Design the closure for the moving end of a vacuum bottle. It carries the fixed end of a bellows and the outside guide for a sliding stem. Datum: its flat outer shoulder.

- Inwards, at 8.5 mm, it is brazed to a sealing ring, whose centring radius ends at 54.2 mm diameter.
- The bellows is 34 mm outside and 25.5 mm inside. Its flat end lip lies 0.6 mm outside the datum plane and needs centring and a vacuum-tight braze.
- The guide stands on the shoulder on a foot ring, 39.4 to 44.4 mm across. Inside this ring there is 1.6 mm of free height. Its 24.5 mm sleeve passes through the middle.
- A retaining ring with a 51 mm foot is welded to the shoulder. A getter strip 4 mm wide sits inside, 22 mm off the axis.
- Loads: 1 bar, and 250 N outwards through the guide. Brazed at about 800 °C.
- 30,000 a year. Any sheet comes in stock gauges.

The bellows lip lies outside the shoulder plane, so the cup gets a low dome, 1.5 mm high. It fits under the guide's 1.6 mm of free height. Inside, the dome's flat ends in a corner at about 34.1 mm diameter, which centres the 34 mm lip without a fixture.

The middle hole is 25.5 mm, the same as the bellows, so the lip lies on an unbroken land 4.3 mm wide. The guide sleeve clears the hole by about 0.5 mm all round, leaving a path for air.

The material is 304L, 0.91 mm thick, so the rim can give as the seal cools. With 56 mm outside, the rim's bore meets the ring's centring radius. The outer corner is held to 2.8 mm radius, because the guide and the retaining ring need a wide flat shoulder.

The cup is drawn first and then restruck for the dome. Piercing and trimming follow, and the rim is lapped flat.

The part in build123d (millimetres):

```python
"""Moving cap. The bellows' fixed end lip is brazed in its dome, on an unbroken land.
Drawn with its outside down: z = 0 is the shoulder's outer face, and +Z points into the bottle."""

from math import radians, tan
from build123d import *

CAP_D = 56
CAP_H = 8.5
MOVING_CAP_R = 2.8
CAP_T = 0.91  # thin, so that the rims give as the seals cool
DOME_H, DOME_SLOPE = 1.5, 60  # the bellows' seat in the moving cap
BRAZE_GAP = 0.1  # on the diameter
BELLOWS_OD = 34
BELLOWS_ID = 25.5


def drawn(line, radii, thickness):
    """A round sheet piece: one face as (r, z) corners with their radii; the metal lies to its left."""
    with BuildPart() as shell:
        with BuildSketch(Plane.XZ):
            with BuildLine():
                FilletPolyline(*line, radius=radii)
                offset(amount=thickness, side=Side.LEFT)
            make_face()
        revolve(axis=Axis.Z)
    return shell.part


LIP_R = (BELLOWS_OD + BRAZE_GAP) / 2
DOME_R = LIP_R + 2 * CAP_T * tan(radians(DOME_SLOPE / 2))
MOVING_CAP = ([(BELLOWS_ID / 2, -DOME_H), (DOME_R, -DOME_H), (DOME_R + DOME_H / tan(radians(DOME_SLOPE)), 0), (CAP_D / 2, 0), (CAP_D / 2, CAP_H)],
              [2 * CAP_T, CAP_T, MOVING_CAP_R], CAP_T)

result = drawn(*MOVING_CAP)
```
